A housing with a circuit board inside hangs 155 mm above wet greenhouse floors, and its joint must keep out splash.
- The joint lies between the plastic housing and a flat metal plate above it.
- Round the housing's pocket runs a ledge, 2 mm below the rim. Its inner edge is 344 x 32 mm with 7 mm corners; its outer edge is 354 x 42 mm with 12 mm corners. Both share one centre.
- The rim outside the ledge is pulled metal to plastic against the plate by twelve M4 screws, 72 mm apart, in two rows 25 mm either side of the centre line.
- 5 to 35 °C, damp air; opened now and then for service.
- 60 needed a year.

Because the rim seats hard on the plate, the gap over the ledge is always 2 mm, however tight the screws are. The seal only has to fill it with some pressure and stay soft between screws 72 mm apart. Closed-cell foam does that at low force and takes up no water.

I choose foam 3 mm thick, squeezed by a third. The ring follows the ledge: its inside matches the pocket at 344 x 32 mm, and its outside stays 0.3 mm short of the ledge's wall, at 353.4 x 41.4 mm. That leaves a band 4.7 mm wide that drops in without being pinched under the rim.

The screws lie outside the ledge, so the band has no holes to leak through. It is cut in one piece from flat sheet, without a joint at the corners.

The model, in CadQuery:

```python
"""Antenna gasket."""

import cadquery as cq

FOAM_T = 3
ANTENNA_POCKET, ANTENNA_LEDGE = (344, 32, 20), 5  # the gasket lies on a ledge round the pocket, and the rim outside it seats on the bracket
POCKET_R = 7


def pocket_outline(out):
    return (
        cq.Workplane("XY")
        .rect(ANTENNA_POCKET[0] + 2 * out, ANTENNA_POCKET[1] + 2 * out)
        .extrude(FOAM_T)
        .edges("|Z")
        .fillet(POCKET_R + out)
    )


gasket = pocket_outline(ANTENNA_LEDGE - 0.3).cut(pocket_outline(0))

result = gasket
```
